A sack gripper's fork swings through 44° on a shaft between two upright plates, whose inner faces stand 197.5 mm either side of the middle. Each plate holds a bronze bush of 20 mm bore that reaches from 195.5 to 211.5 mm; the fork's two stainless arms, with 25.2 mm holes, sit at 158 mm on either side and must turn with the shaft, and an air cylinder pushes on one of them with up to 1,870 N, at a pin 80 mm from the shaft's axis. It works in sack dust, often damp, several hundred times an hour, and the yearly number is 1,600.

The arms' holes ask for a 25 mm bar, and I check that it is enough. The cylinder's 1,870 N acts 45 mm from the nearer bush and bends the shaft with 76 N m, or 49 MPa. Half the cylinder's 150 N m, its most, at mid-swing, twists it on the way to the far arm: 24 MPa. Both are easy for 304, which also resists damp dust and welds to the stainless arms.

So it is bright bar, 433 mm long, with only the ends turned. Each journal is 19.92 mm, for 0.08 mm of running play in the bush. The shoulders stand at 195 mm, so they keep the fork between the bushes' flanges with 0.5 mm each side. The journals run on to 216.5 mm, past the bushes' ends, so the bronze wears over its full length.

CAD program (CadQuery, mm):

```python
"""Swing shaft."""

import cadquery as cq

END_X = 205
END_T = 15
SWING_D = 25
JOURNAL_D = 20
INSIDE_X = END_X - END_T / 2

BUSH_FLANGE = 2
SWING_SHOULDER, SWING_END = INSIDE_X - BUSH_FLANGE - 0.5, END_X + END_T / 2 + 4

journals = (
    cq.Workplane("XY")
    .circle((JOURNAL_D - 0.08) / 2)
    .extrude(SWING_END, both=True)
    .faces("<Z or >Z")
    .edges()
    .chamfer(0.5)
)

result = (
    cq.Workplane("XY")
    .circle(SWING_D / 2)
    .extrude(SWING_SHOULDER, both=True)
    .faces("<Z or >Z")
    .edges()
    .chamfer(0.5)
    .union(journals)
)
```
